The visible rod of a linear actuator pushes and pulls a customer's load at 910 N, 2,000 N in a stall, over a 50.8 mm stroke, and must be held against turning by 1.9 N m in a plastic bush moulded to suit it. Taking the shoulder that bears on a 3 mm stop washer as datum, the bush spans 50.8 to 70.25 mm ahead with the rod in and 0 to 19.45 mm with it out, and fills a 12.5 mm opening at its front. Behind, through the washer's 6.4 mm hole, it joins a screw with a 6.3 mm pilot bore 4 mm deep, then M6 to 12.5 mm; in front the load needs a male M6 with at least 8 mm usable and a square shoulder; 5,000 are made a year, for dry rooms.

The rod slides in open air and is handled by the user, so it is 303 stainless, turned from 9 mm bar.

Six round flutes, 1.1 mm deep, keep it from turning. A single flat would load one side of the bush; six lobes share the 1.9 N m, about 79 N each at 4 mm radius. The flutes lie opposite each other, so they can be milled in pairs. The lobes' edges are rounded 0.6 mm to spare the plastic.

The fluted length is 72 mm. It fills the bush at both ends of travel and stands 1.75 mm beyond it when retracted, so the load's nut never meets the nose.

The M6 tip is 11.5 mm long, with a 1.5 mm relief groove that lets a nut seat on the shoulder; 9.3 mm of thread is usable. At the rear, a 6.28 mm pilot passes through the washer and 3 mm into the screw's bore, and the M6 stud behind it clamps the joint.

The part in CadQuery (millimetres):

```python
"""Plunger. z = 0 is the shoulder on the stop washer."""

import cadquery as cq

LEAD_IN = 0.4
STUD_D = 6
STUD_L = 13.5
STUD_PILOT_D, STUD_PILOT_L = 6.28, 6
SPLINE_D, SPLINE_L = 9, 72
FLUTES, FLUTE_D, FLUTE_DEPTH, LOBE_R = 6, 2.5, 1.1, 0.6
SPLINE_CHAMFER = 0.7
TIP_D = 6
TIP_L = 11.5
TIP_CHAMFER = 0.7
TIP_RELIEF_D, RELIEF_L = 4.7, 1.5  # a groove where the thread runs out


def spline_section():
    """Six rounded lobes between round flutes, one of which is on +x."""
    return (
        cq.Sketch()
        .circle(SPLINE_D / 2)
        .parray((SPLINE_D + FLUTE_D) / 2 - FLUTE_DEPTH, 0, 360, FLUTES)
        .circle(FLUTE_D / 2, mode="s")
        .reset()
        .vertices()
        .fillet(LOBE_R)
        .reset()
    )


def plunger_profile():
    """(radius, z) from the stud to the M6 tip."""
    stud, pilot, relief, tip, spline, end = STUD_D / 2, STUD_PILOT_D / 2, TIP_RELIEF_D / 2, TIP_D / 2, SPLINE_D / 2, SPLINE_L + TIP_L
    return [(stud - TIP_CHAMFER, -STUD_L), (stud, TIP_CHAMFER - STUD_L), (stud, -STUD_PILOT_L - RELIEF_L), (relief, -STUD_PILOT_L - RELIEF_L),
            (relief, -STUD_PILOT_L), (pilot, -STUD_PILOT_L), (pilot, 0),
            (spline - LEAD_IN, 0), (spline, LEAD_IN), (spline, SPLINE_L - SPLINE_CHAMFER), (spline - SPLINE_CHAMFER, SPLINE_L),
            (relief, SPLINE_L), (relief, SPLINE_L + RELIEF_L), (tip, SPLINE_L + RELIEF_L), (tip, end - TIP_CHAMFER), (tip - TIP_CHAMFER, end)]


turned = (
    cq.Workplane("XZ")
    .polyline([(0, -STUD_L), *plunger_profile(), (0, SPLINE_L + TIP_L)])
    .close()
    .revolve(360, (0, 0, 0), (0, 1, 0))
)

plunger = (
    cq.Workplane("XY", origin=(0, 0, -STUD_L))
    .placeSketch(spline_section())
    .extrude(STUD_L + SPLINE_L + TIP_L)
    .intersect(turned)
)

result = plunger
```
